The dark middle of a toy car's eye is pressed by thumb, with less than 40 N, into a white ABS disc 21.2 mm across, and should stay there in play. The disc has a central hole 4 mm wide at the front, narrowing evenly to 3.9 mm at the back, with a lead-in that opens to 4.8 mm, and 4.5 mm deep to the block behind; 60,000 pupils are needed a year, for children of six and up.

A pupil 14.2 mm across leaves a white ring of 3.5 mm all round. It is a thin disc, 1 mm at the edge and 1.4 mm in the middle, domed and with its rim rounded to 0.7 mm, so there is no sharp edge to pick at.

The hold comes from a peg 4 mm long, which stops short of the block behind. A plain peg slightly larger than the hole would swing from loose to immovable within a few hundredths of a millimetre. So the peg is 3.8 mm, clear of the hole, and three ribs 0.6 mm wide reach out to 4.05 mm. Only they are squeezed; I estimate about 30 N, still to be tested. Their ends slope to start easily.

Black ABS is moulded through in its colour, so nothing can wear off. The peg has a 2 mm bore, which avoids a sink mark in the middle of the face.

The model, in CadQuery:

```python
"""Pupil."""

import math
import cadquery as cq

DRAFT = 0.6  # degrees, on the peg and its ribs, and in its bore
PUPIL_D, PUPIL_T, PUPIL_CROWN = 14.2, 1, 0.4
PEG_HOLE, PEG_D, PEG_L, PEG_BORE = 4, 3.8, 4, 2
PEG_RIBS, PEG_RIB_W, PEG_GRIP = 3, 0.6, 0.05  # the peg clears its hole and grips on thin ribs: about 30 N in or out


def boss(x, y, d, z0, z1, draft=DRAFT):
    """A drafted round boss or core pin that has its full diameter at z0."""
    way = 1 if z1 > z0 else -1
    length = abs(z1 - z0)
    pin = cq.Solid.makeCone(
        d / 2,
        d / 2 - length * math.tan(math.radians(draft)),
        length,
        cq.Vector(x, y, z0),
        cq.Vector(0, 0, way),
    )
    return cq.Workplane(obj=pin)


crown_r = ((PUPIL_D / 2) ** 2 + PUPIL_CROWN**2) / (2 * PUPIL_CROWN)
half = math.asin(PUPIL_D / 2 / crown_r) / 2
top = PUPIL_T + PUPIL_CROWN

pupil = (
    cq.Workplane("XZ")
    .moveTo(0, 0)
    .lineTo(PUPIL_D / 2, 0)
    .lineTo(PUPIL_D / 2, PUPIL_T)
    .threePointArc((crown_r * math.sin(half), top - crown_r * (1 - math.cos(half))), (0, top))
    .close()
    .revolve(360, (0, 0, 0), (0, 1, 0))
    .edges(cq.selectors.NearestToPointSelector((0, 0, PUPIL_T)))
    .fillet(0.7)
)
pupil = pupil.union(boss(0, 0, PEG_D, 0, -PEG_L)).edges("<Z").chamfer(0.2)

rib_r = (PEG_HOLE + PEG_GRIP - PEG_RIB_W) / 2
rib_tip_d = PEG_RIB_W - 2 * (PEG_L - 1) * math.tan(math.radians(DRAFT))
for i in range(PEG_RIBS):
    angle = 2 * math.pi * i / PEG_RIBS
    x, y = rib_r * math.cos(angle), rib_r * math.sin(angle)
    pupil = pupil.union(boss(x, y, PEG_RIB_W, 0, 1 - PEG_L))
    pupil = pupil.union(boss(x, y, rib_tip_d, 1 - PEG_L, 0.4 - PEG_L, 20))

pupil = pupil.cut(boss(0, 0, PEG_BORE, -PEG_L, 0))

result = pupil
```
